This plate carries a desktop solar tracker: a turning head at one end and a controller board at the other. Positions are in mm from the plate's centre, x along its length.

- Four posts with M3 threads stand on a 44 mm square, sides parallel to the plate's, centred at (-30, 0).
- Four M3 board spacers stand at (68.96, -19.03), (20.70, -17.76), (63.88, 33.04) and (35.94, 33.04).
- A motor, 32.2 mm along y by 11.8 mm, hangs centred at (-30, -5.2), 2.5 mm above the plate. To be replaced it must drop 10 mm with the posts in place.
- Round feet, 10 mm across, go under the corners. The kit weighs 190 g, and the head's centre of mass wanders up to 25 mm from (-30, 0).
- Footprint at most 170 x 120 mm. Indoor use.
- 3,000 a year.

The load is under 2 N, so stiffness is easy and the hole pattern decides the plate. I use 3 mm plywood, laser cut, 150 x 100 mm with 5 mm corner radii. Feet can then stand 132 x 82 mm apart, which puts the nearest line of feet 36 mm from the head's axis, against a centre of mass that wanders 25 mm.

Eight 3.2 mm holes take the M3 screws from below.

The motor needs a way down, so the plate is open beneath it. A 53 mm square opening set parallel to the plate would swallow the post holes, which lie only 22 mm from its centre lines. Turned by 45 degrees, its flat sides face the posts and leave 3 mm of wood at each hole. The motor still passes through the long diagonal.

CAD program (FreeCAD, mm):

```python
"""Base."""

import FreeCAD as App
import Part
from FreeCAD import Vector

T = 3
CORNER = 5
M3_HOLE = 3.2
BASE_L, BASE_W, PAN_X = 150, 100, -30
PLATFORM, POST_PITCH = 53, 44
CONTROLLER_AT = (71.5, -33)
MOUNTS = [(13.97, 2.54), (15.24, 50.8), (66.04, 7.62), (66.04, 35.56)]


def rounded_plate(length, width):
    plate = Part.makeBox(length, width, T, Vector(-length / 2, -width / 2, 0))
    uprights = [e for e in plate.Edges if e.BoundBox.ZLength > T / 2]
    return plate.makeFillet(CORNER, uprights)


base = rounded_plate(BASE_L, BASE_W)

opening = rounded_plate(PLATFORM, PLATFORM)
opening.rotate(Vector(0, 0, 0), Vector(0, 0, 1), 45)
opening.translate(Vector(PAN_X, 0, 0))

post_holes = [
    Part.makeCylinder(M3_HOLE / 2, T, Vector(PAN_X + x, y, 0))
    for x in (-POST_PITCH / 2, POST_PITCH / 2)
    for y in (-POST_PITCH / 2, POST_PITCH / 2)
]

# The controller is turned a quarter turn: its x runs along +Y, its y along -X
controller_holes = [
    Part.makeCylinder(M3_HOLE / 2, T, Vector(CONTROLLER_AT[0] - y, CONTROLLER_AT[1] + x, 0))
    for x, y in MOUNTS
]

result = base.cut([opening] + post_holes + controller_holes)
Part.show(result)
```
